- Stiffens an overhead carriage across its width. A robot arm hangs from the middle of the carriage's plate, and two side bars carry the load to ceiling rails.
- Datum: the plate's top face, on the arm's axis. The side bars' inner faces stand 420 mm to each side and rise 110 mm.
- Plate and bars are S355 steel and form one permanent frame with this part.
- One part stands on each side of the axis, centred 260 mm from it. A motor ends at 217 mm, an opening in the plate starts at 330 mm, and a tray passes 114 mm above the plate.
- Worst load: 3.8 kN m of bending in the vertical plane at mid length.
- Indoor air, painted with the frame.
- 300 a year.

The load is bending in one plane, and the frame is steel and permanent, so a standard rectangular tube in weldable S235 does the job with one saw cut at each end.

The section is 80 x 100 x 6 mm, standing on its narrow side. It spans 220 to 300 mm from the axis, 3 mm clear of the motor, and leaves 14 mm under the tray. The length is 840 mm, the full distance between the bars.

With a section modulus of about 52,000 mm³, 3.8 kN m gives 73 MPa. Welding closes both ends, so a 6.6 mm hole in the top wall vents the hot air. It sits at mid length, where bending is highest. Even at three times the nominal stress, its edge sees about 220 MPa, just below the 235 MPa yield.

CAD program (build123d, mm):

```python
"""Cross tube. The origin is the tube's centre, 50 mm above the plate's top face and 260 mm from the arm's axis; y runs along the tube, z up."""

from functools import cache
from build123d import *

CARRIAGE_HALF = 440
TRUCK_T = 20
CROSS_TUBE = (80, 100, 6)
SIDE = Plane.XZ  # plane of the cross-section; its normal points to -Y, along the tube
HIGH = (Align.CENTER, Align.CENTER, Align.MAX)
CUT = Mode.SUBTRACT


def bore(place, d, depth, lead_in=0):
    with Locations(place):
        Cylinder(d / 2, depth, align=HIGH, mode=CUT)
        if lead_in:
            Cone(d / 2, d / 2 + lead_in, lead_in, align=HIGH, mode=CUT)


@cache
def make_cross_tube():
    width, height, wall = CROSS_TUBE
    with BuildPart() as tube:
        with BuildSketch(SIDE):
            RectangleRounded(width, height, 2 * wall)
            RectangleRounded(width - 2 * wall, height - 2 * wall, wall, mode=CUT)
        extrude(amount=CARRIAGE_HALF - TRUCK_T, both=True)
        bore(Pos(0, 0, height / 2), 6.6, wall)  # vent for welding
    return tube.part


result = make_cross_tube()
```
